The operator wants to read the temperature of the hottest oil in a sealed transformer, just under its cover, without opening the tank. We need a dry well for the probe, 500 a year.

Heights are from the cover's top face. The cover is 6 mm S235 with a 20.3 hole for the well. The probe needs a 12 mm bore that reaches at least 90 down. When no probe is fitted, a screw cap closes the mouth: M18 x 1.5, 24 across, 16 deep inside, and tightened against a stop on the well. Inside the tank the wall is 23.8 from the axis, and the core's frame begins 175 down.

Oil reaches 100 °C, and a fault can raise it to 0.35 bar. Above the cover there is rain, and water may lie on the plate.

A blind tube made from one piece has no joint in the oil except its weld to the cover. S235 bar, 20 across, welds to the plate and fits the 20.3 hole with 0.15 a side. It is turned, since everything on it is round about one axis.

The 12 bore is drilled 134 deep from the mouth and reaches 97 below the cover's top, plus the drill's point. It leaves 4 of wall and nearly 6 of floor, ample for 0.35 bar. The tube ends 105 down, well clear of the core's frame.

The mouth stands 37 above the cover, so water lying there stays out when the cap is off. Its last 12 carry the M18 x 1.5 thread, short enough for the cap's 16. The step from 20 to 18 is the cap's stop. A relief 3 long beside that step lets the cap screw right down; the wall there is still 1.9.

CAD program (OpenSCAD, mm):

```openscad
// Thermometer pocket.

$fn = 96;

CHAMFER = 1.5;
UNDERCUT = 3;  // where a turned thread ends at a shoulder
THREAD_DEPTH = 0.75;
POCKET_D = 20;
POCKET_H = 25;
POCKET_DEPTH = 105;
POCKET_BORE = 12;
POCKET_BORE_L = 134;
DRILL_POINT = 140;
POCKET_THREAD = 18;
POCKET_PITCH = 1.5;
POCKET_THREAD_L = 12;

// A round piece from its half section (r, z).
module turned(points) {
    rotate_extrude() polygon(points);
}

// Half section of a thread, from the undercut at its shoulder to its chamfered end.
function outer_thread(d, pitch, shoulder, end) =
    let (r = d / 2, depth = THREAD_DEPTH * pitch, way = sign(end - shoulder))
    [
        [r - depth, shoulder],
        [r - depth, shoulder + way * UNDERCUT],
        [r, shoulder + way * UNDERCUT],
        [r, end - way * depth],
        [r - depth, end]
    ];

// How far a sloping wall leans in over this height.
function lean(height, angle) = height * tan(angle);

r = POCKET_D / 2;
bore = POCKET_BORE / 2;
top = POCKET_H + POCKET_THREAD_L;

outside = concat(
    [
        [0, -POCKET_DEPTH],
        [r - CHAMFER, -POCKET_DEPTH],
        [r, CHAMFER - POCKET_DEPTH],
        [r, POCKET_H]
    ],
    outer_thread(POCKET_THREAD, POCKET_PITCH, POCKET_H, top)
);

turned(concat(outside, [
    [bore, top],
    [bore, top - POCKET_BORE_L],
    [0, top - POCKET_BORE_L - lean(bore, 90 - DRILL_POINT / 2)]
]));
```
